Needed: 120 a year of an inner stiffener for a welded steel beam.

The beam is a tube, 190 × 90 mm inside with 7 mm corner radii. A hollow post, 140 × 80 mm with a 6 mm wall, stands on its 5 mm top wall, turned 33° to the beam, with its middle 84 mm in from the open end. The post brings down a moment of about 2 kN m across its 80 mm depth, so one long wall pushes down and the other pulls up with 25 kN. The stiffener stands square across the tube under the post, 117 mm in from the open end, and is welded in from there.

Afterwards a plate closes that end. The post's air escapes into the pocket between that plate and the stiffener, and must get further into the beam.

Without support, the post's walls would push and pull on a 5 mm sheet in bending. A plate across the tube takes the force down into the side walls and keeps the section square.

The post is turned, so each long wall crosses the plate at one short place, one of them at its corner. Its 6 mm wall, cut at 33° and spread through the top wall, covers about 17 mm. If all 25 kN came down there, 8 mm of plate would see 25,000 / (17 × 8) = 184 MPa. At 5 mm it would be 294 MPa, too near S355's yield.

The outline is the tube's inside less 1 mm: 189 × 89 mm for a tube that is true to size. That keeps the weld gap small, at half a millimetre all round. With only 0.2 mm of play the plate wouldn't slide into every tube. Rolled tube of this size may be 0.8% under size, which is 0.8 mm in height and 1.6 mm in width, and its seam may leave a bead inside. The 1 mm alone doesn't cover that width. So before the plates are cut, measure the delivered tubes and put their smallest inside into the program, which takes the 1 mm off it. Grind off any bead as far in as the plate goes. Laser cutting holds that and the corner radii. A 12 mm hole in the middle vents the end pocket.

CAD program (FreeCAD, mm):

```python
"""Bulkhead. It takes an arm post's moment down through the cross member."""

import FreeCAD as App
import Part
from FreeCAD import Vector

BULKHEAD_T = 8
INSIDE, INSIDE_R = (190, 90), 7  # a tube that is true to size; put in the smallest inside of the delivered tubes
PLAY = 1  # in all, so that the plate slides in

w, h = [v - PLAY for v in INSIDE]
part = Part.makeBox(w, h, BULKHEAD_T, Vector(-w / 2, -h / 2, 0))
corners = [e for e in part.Edges if abs(e.CenterOfMass.z - BULKHEAD_T / 2) < 0.01]
part = part.makeFillet(INSIDE_R, corners)
part = part.cut(Part.makeCylinder(12 / 2, BULKHEAD_T))  # vent

result = part
Part.show(result)
```
